Visible top of a pocket quadcopter, 100,000 a year. Datum: body centre, ground at z = 0, camera toward −y; mm.

- Joins the lower half at z 14.4: 31 square, +x side creased in 1.1.
- Arm pivots at x, y ±16.5: drum radius 3.9, top z 18.5, rising 0.35 in use; bore 3.6 from z 16.1 to 16.9. Open arms, 4.2 wide, lie on the diagonals and fold 118° anticlockwise. Two 0.5 motor leads pass from each drum into the body, below z 16.5.
- In each drum a spring, 4.5 across, stands on z 16.9 and needs 3.1 of length; 4 N.
- A 1.4 screw comes up each pivot from a post ending at z 15.8, to z 19.9.
- Main board top z 15.2, held at (±12.4, ±6.6). Video board top z 19, free at (−7.2, −3.2) and (2.8, 3.2).
- Camera holder top z 18.1; barrel 4.8, axis z 15.5.
- Charging socket at −x, y 0: 4 wide, top z 18.1.
- Two front lights; warm air must escape.
- Propellers sweep above z 25.

The screws, springs and arms all meet this shell at its four caps. Under each cap hangs a 3.4 mm stub that does three jobs: it is the arm's upper journal, it guides the spring, and its 1.1 mm pilot takes the thread of the screw, which reaches 4.1 mm into it. A recess in the cap, closed by a cone on top, seats the spring at z = 20, which gives its 3.1 mm.

The cap's underside is at z = 19, 0.5 mm over the drum, so the arm can rise its 0.35 mm. A flanged wall beside the drum stops the open arm.

The roof is a faceted star with its apex at z = 24.7, below the propellers. Pillars under it hold the main board on its seats, and two pins keep the video board down. Three vents under the tail deck let warm air out.

ABS with 1.0 mm walls moulds well and takes paint. The camera and socket openings run down to the seam. Only the two light slots need a slide, at the nose.

The model, in CadQuery:

```python
"""Upper shell."""

from math import cos, hypot, radians, sin, tan
import cadquery as cq

PIVOT_XY = 16.5
PIVOT_R = hypot(PIVOT_XY, PIVOT_XY)
ARMS = {"front left": 225, "front right": 315, "rear right": 45, "rear left": 135}
WALL = 1
DRAFT = 1
SLIM_DRAFT = 0.6
PLAY = 0.1  # a side, in the pivots' journals and at locating faces
DRUM_PLAY = 0.2
LEAD_IN = 0.3
BODY_HALF = 15.5
SEAM_Z = 14.4
LEDGE_Z = 17
WAIST, WAIST_HALF = 1.1, 8  # the right side is drawn in to a crease
APEX = (0, 0, 24.7)
VALLEY = (8.7, 0, 22.5)
KNUCKLE = (8.7, 8.7, 23)
SHOULDER_XY = (11.7, 6.9)
RIDGE_END = (13, 13, 19.9)
FLANK_FOOT = (12.9, 0, LEDGE_Z)
PAD_Z = 19.3
NOSE_HALF, NOSE_Y = 3.8, -15.7
HOOD_R, HOOD_Y, HOOD_Z = 3.2, -16.2, 16.3
EYE = [(4, LEDGE_Z), (8.6, LEDGE_Z), (8.6, 17.4), (4, 17.9)]
EYE_Y = -12.4
PORT_PAD_HALF, PORT_HALF = 4.4, 2.9
PORT_NOTCH_W, PORT_NOTCH_X = 2.8, -13.2
TAIL_HALF, TAIL_Y, TAIL_Z = 10, 14.3, 20.1  # a flat deck between the rear flanks
TAIL_LIP = [(0, BODY_HALF), (6.3, 16.4), (9.8, BODY_HALF)]  # one half of the two-pointed lip below it
TAIL_VENT_W, TAIL_VENT_PITCH, TAIL_VENTS = 3, 4, 3  # under the deck's edge; they let the video board's warm air out
CAP_R, CAP_Z, CAP_TOP = 5, 19, 20.4
RIM_W = 0.8
CONE_R, CONE_TIP_R, CONE_TOP, CONE_SIDES = 3.9, 1, 22.4, 8
CONE_ROOM_R, CONE_ROOM_TOP = 3, 20  # its flat top seats the detent spring
FLANGE_R = 5.3
FLANGE_TOP = 15.3
FLANGE_OFF, FLANGE_TOWARD = 0.6, 300  # it lies off centre, so that it widens toward the arm
CORNER_WALL_FROM = 195  # from this angle round to the side of the open arm
POST_D, POST_Z = 3.4, 15.8  # the lower half's post holds the arm while the body is open; the cap's stub meets it at POST_Z
BOSS_TOP = 12.9
PILOT_D = 1.1
PILOT_TOP = 21.2
SCREW_HOLE_D = 1.5
GAP_FROM, GAP_TO, GAP_R, GAP_TOP = 130, 201, 5.6, 17.2  # the upper side wall ends short of the drum, and the roof above it ties the cap to the body
SPRING_ROOM_D = 4.8
ARM_WALL = 0.8  # the drum's floor, on which the spring stands
DRUM_R = 3.9
DRUM_ROOM_R = DRUM_R + DRUM_PLAY
ARM_W = 4.2
ARM_SEAM_Z = 16.1
SPRING_Z = ARM_SEAM_Z + ARM_WALL
SCREW_L = 8
SCREW_Z = BOSS_TOP - WALL
BOARD_T = 0.8
BOARD_Z = SEAM_Z
BOARD_TOP = BOARD_Z + BOARD_T
PILLARS = [(12.4, 6.6), (-12.4, -6.6), (12.4, -6.6), (-12.4, 6.6)]  # over the main board's four seats
PILLAR_D = 1.8
CAMERA_Z = 15.5
BARREL_D = 4.8
BARREL_Y = -17
HOLDER_W, HOLDER_L, HOLDER_Y = 5.2, 2.1, -14.3
RIB_T = 0.9
VIDEO_T = 0.8
VIDEO_PINS, VIDEO_PIN_D = [(-7.2, -3.2), (2.8, 3.2)], 1.2  # under the roof; they keep it down on its pads
FOAM_T = 3
VIDEO_Z = BOARD_TOP + FOAM_T
CORNERS = {name: cq.Location((0, 0, 0), (0, 0, 1), angle) * cq.Location((PIVOT_R, 0, 0)) for name, angle in ARMS.items()}


def polar(r, angle):
    return (r * cos(radians(angle)), r * sin(radians(angle)))


def block(x0, x1, y0, y1, z0, z1):
    """A box between its limits."""
    return cq.Workplane("XY").box(x1 - x0, y1 - y0, z1 - z0, centered=False).translate((x0, y0, z0))


def turned(outline, start=0, end=360):
    """An outline of (radius, z) turned about the upright axis, from one angle to another."""
    plane = cq.Plane(origin=(0, 0, 0), xDir=(*polar(1, start), 0), normal=(*polar(1, start - 90), 0))
    return cq.Workplane(plane).polyline(outline).close().revolve(end - start, (0, 0, 0), (0, 1, 0))


def band(r0, r1, z0, z1):
    """The outline of a plain ring, for turned()."""
    return [(r0, z0), (r1, z0), (r1, z1), (r0, z1)]


def lean(height, angle=DRAFT):
    """How far a drafted wall moves over its height."""
    return height * tan(radians(angle))


def at_corners(part):
    """A part repeated at the four pivots."""
    return cq.Workplane("XY").newObject([part.val().moved(corner) for corner in CORNERS.values()])


def facet(*corners):
    """The plane through three corners, facing up."""
    a, b, c = (cq.Vector(p) for p in corners)
    normal = (b - a).cross(c - a)
    return cq.Plane(origin=a, normal=normal if normal.z > 0 else normal * -1)


def seam_outline(half):
    """A square, drawn in on its right side."""
    return [(half, half), (-half, half), (-half, -half), (half, -half), (half, -WAIST_HALF), (half - WAIST, 0), (half, WAIST_HALF)]


def roof(inset=0):
    """The faceted body above the seam, with its two pads and the tail deck; inset moves all faces inward."""
    crown = facet(APEX, VALLEY, KNUCKLE)
    x, y = SHOULDER_XY
    o, n = crown.origin, crown.zDir
    shoulder = (x, y, o.z - (n.x * (x - o.x) + n.y * (y - o.y)) / n.z)
    quarter = (
        cq.Workplane("XY", origin=(0, 0, SEAM_Z))
        .polyline([(0, 0), (PIVOT_XY, 0), (PIVOT_XY, PIVOT_XY)]).close()
        .extrude(APEX[2])
    )
    for plane in (crown, facet(KNUCKLE, shoulder, RIDGE_END), facet(VALLEY, shoulder, FLANK_FOOT)):
        above = cq.Workplane(plane).workplane(offset=-inset).rect(6 * PIVOT_XY, 6 * PIVOT_XY).extrude(3 * PIVOT_XY)
        quarter = quarter.cut(above)
    quarter = quarter.mirror("XZ", union=True)
    body = quarter
    for angle in (90, 180, 270):
        body = body.union(quarter.rotate((0, 0, 0), (0, 0, 1), angle))
    deck = (
        cq.Workplane("XY", origin=(0, (TAIL_Y - inset) / 2, SEAM_Z))
        .rect(2 * (TAIL_HALF - inset), TAIL_Y - inset)
        .extrude(TAIL_Z - inset - SEAM_Z, taper=SLIM_DRAFT)
    )
    sides = (
        cq.Workplane("XY", origin=(0, 0, SEAM_Z))
        .polyline(seam_outline(BODY_HALF - inset)).close()
        .extrude(APEX[2], taper=DRAFT)
    )
    return (
        body
        .union(block(-PIVOT_XY, PIVOT_XY, -PIVOT_XY, PIVOT_XY, SEAM_Z, LEDGE_Z - inset))
        .union(block(-PIVOT_XY, 0, inset - PORT_PAD_HALF, PORT_PAD_HALF - inset, SEAM_Z, PAD_Z - inset))
        .union(block(inset - NOSE_HALF, NOSE_HALF - inset, -PIVOT_XY, 0, SEAM_Z, PAD_Z - inset))
        .union(deck)
        .intersect(sides)
    )


def corner_barrel(start=0, end=360):
    """What lies under a pivot's cap, down to the seam."""
    return turned([(0, SEAM_Z), (CAP_R + lean(CAP_Z - SEAM_Z, SLIM_DRAFT), SEAM_Z), (CAP_R, CAP_Z), (0, CAP_Z)], start, end)


def arm_way(z0, z1):
    """Where the open arm leaves its corner; the wall that this cuts off is the open stop."""
    return block(0, 2 * CAP_R, -ARM_W / 2, CAP_R, z0, z1)


def flange(z):
    """From the seam to z. It stiffens the corner wall, on which the open arm bears."""
    return (
        cq.Workplane("XY", origin=(*polar(FLANGE_OFF, FLANGE_TOWARD), SEAM_Z))
        .circle(FLANGE_R)
        .extrude(z - SEAM_Z, taper=3 * DRAFT)
        .intersect(turned(band(0, 2 * FLANGE_R, SEAM_Z, z), CORNER_WALL_FROM))
    )


def upper_corner():
    """Cap with its rim and cone, and the flanged wall beside the drum."""
    cap = (
        turned([(0, CAP_Z), (CAP_R, CAP_Z), (CAP_R, CAP_TOP), (CAP_R - RIM_W, CAP_TOP), (CAP_R - RIM_W, CAP_Z + WALL), (0, CAP_Z + WALL)])
        .edges(">Z").fillet(RIM_W / 3)
    )
    cone = (
        cq.Workplane("XY", origin=(0, 0, CAP_Z + WALL))
        .polygon(CONE_SIDES, 2 * CONE_R)
        .workplane(offset=CONE_TOP - CAP_Z - WALL)
        .polygon(CONE_SIDES, 2 * CONE_TIP_R)
        .loft(ruled=True)
    )
    return (
        corner_barrel(CORNER_WALL_FROM)
        .union(flange(FLANGE_TOP))
        .cut(arm_way(SEAM_Z, CAP_Z))
        .union(cap)
        .union(cone)
    )


def upper_corner_room():
    """Room for the drum and the motor leads, and the spring's seat in the cone."""
    drum = turned([(0, SEAM_Z), (DRUM_ROOM_R + lean(CAP_Z - SEAM_Z, SLIM_DRAFT), SEAM_Z), (DRUM_ROOM_R, CAP_Z), (CONE_ROOM_R, CAP_Z), (SPRING_ROOM_D / 2, CONE_ROOM_TOP), (0, CONE_ROOM_TOP)])
    gap = turned([(0, SEAM_Z), (GAP_R, SEAM_Z), (GAP_R - lean(GAP_TOP - SEAM_Z), GAP_TOP), (0, GAP_TOP)], GAP_FROM, GAP_TO)
    return drum.union(gap)


def pivot_stub():
    """The arm's upper journal and the spring's guide; it is also the boss for the body screw."""
    tip, root = (POST_D / 2 + lean(z - SPRING_Z, SLIM_DRAFT) for z in (POST_Z, CONE_ROOM_TOP))
    return turned([(0, POST_Z), (tip - LEAD_IN, POST_Z), (tip, POST_Z + LEAD_IN), (root, CONE_ROOM_TOP), (0, CONE_ROOM_TOP)])


def pilot_hole():
    mouth, end = (PILOT_D / 2 - lean(z - (POST_Z + SCREW_Z + SCREW_L) / 2, SLIM_DRAFT) for z in (POST_Z, PILOT_TOP))
    return turned([(0, POST_Z), (SCREW_HOLE_D / 2, POST_Z), (mouth, POST_Z + LEAD_IN), (end, PILOT_TOP), (0, PILOT_TOP)])


def barrel_seat():
    """The round seat of the camera's barrel; in the upper shell it is open down to the seam."""
    r = BARREL_D / 2 + PLAY
    return (
        cq.Workplane("XZ", origin=(0, HOLDER_Y, CAMERA_Z))
        .circle(r)
        .extrude(HOLDER_Y - BARREL_Y)
        .union(block(-r, r, BARREL_Y, HOLDER_Y, SEAM_Z, CAMERA_Z))
    )


def tail_lip(inset=0):
    """The two-pointed lip under the tail deck; inset moves its faces inward."""
    back = BODY_HALF - WALL / 2 - inset
    half = TAIL_LIP[-1][0]
    right = [(x, y - inset) for x, y in reversed(TAIL_LIP)]
    left = [(-x, y - inset) for x, y in TAIL_LIP[1:]]
    return (
        cq.Workplane("XY", origin=(0, 0, SEAM_Z))
        .polyline([(half, back), *right, *left, (-half, back)]).close()
        .extrude(LEDGE_Z - inset - SEAM_Z, taper=SLIM_DRAFT)
    )


def upper_notches():
    """Openings that the core forms from the seam: camera, charging socket, tail vents and the hollow of the tail's lip."""
    inside = BODY_HALF - 2 * WALL
    vents_at = [(k - (TAIL_VENTS - 1) / 2) * TAIL_VENT_PITCH for k in range(TAIL_VENTS)]
    return [barrel_seat(), tail_lip(WALL),
            block(-PIVOT_XY, -inside, -PORT_HALF, PORT_HALF, SEAM_Z, PAD_Z - WALL),
            *(block(x - TAIL_VENT_W / 2, x + TAIL_VENT_W / 2, TAIL_Y - 2 * WALL, TAIL_Y + PLAY, SEAM_Z, TAIL_Z - WALL) for x in vents_at)]


def eyes():
    """The two wedge-shaped slots of the front lights."""
    return (
        cq.Workplane("XZ", origin=(0, EYE_Y, 0))
        .polyline(EYE).close()
        .extrude(EYE_Y - BARREL_Y)
        .mirror("YZ", union=True)
    )


# they press the flight board on its seats, and the video board on its pads
video_pins = (
    cq.Workplane("XY", origin=(0, 0, VIDEO_Z + VIDEO_T))
    .pushPoints(VIDEO_PINS)
    .circle(VIDEO_PIN_D / 2)
    .extrude(APEX[2] - VIDEO_Z, taper=-DRAFT)
)
pillars = (
    cq.Workplane("XY", origin=(0, 0, BOARD_TOP))
    .pushPoints(PILLARS)
    .circle(PILLAR_D / 2 - PLAY)
    .extrude(APEX[2] - BOARD_TOP, taper=-DRAFT)
    .union(video_pins)
    .intersect(roof(WALL / 2))
)

# hood over the camera
hood = (
    cq.Workplane("XZ", origin=(0, HOLDER_Y, CAMERA_Z))
    .circle(HOOD_R)
    .extrude(HOLDER_Y - HOOD_Y)
    .cut(block(-HOOD_R, HOOD_R, HOOD_Y, HOLDER_Y, HOOD_Z - 2 * HOOD_R, HOOD_Z))
)

# two lands hold the camera's holder down and level
lands = (
    cq.Workplane("XY", origin=(0, HOLDER_Y + HOLDER_L / 2, PAD_Z - WALL))
    .rarray(HOLDER_W - 2 * RIB_T, 1, 2, 1)
    .rect(RIB_T, HOLDER_L - 2 * LEAD_IN)
    .extrude(CAMERA_Z + HOLDER_W / 2 - PAD_Z + WALL)
)

shell = (
    roof()
    .union(block(-NOSE_HALF, NOSE_HALF, NOSE_Y, HOLDER_Y, LEDGE_Z, PAD_Z))
    .union(hood)
    .union(tail_lip())
    .union(at_corners(upper_corner()))
    .cut(roof(WALL))
    .cut(at_corners(upper_corner_room()))
    .union(at_corners(pivot_stub()))
    .cut(at_corners(pilot_hole()))
    .union(pillars)
    .union(lands)
)
for notch in upper_notches():
    shell = shell.cut(notch)
shell = shell.cut(block(-PIVOT_XY, PORT_NOTCH_X, -PORT_NOTCH_W / 2, PORT_NOTCH_W / 2, SEAM_Z, APEX[2]))
shell = shell.cut(eyes())

result = shell
```
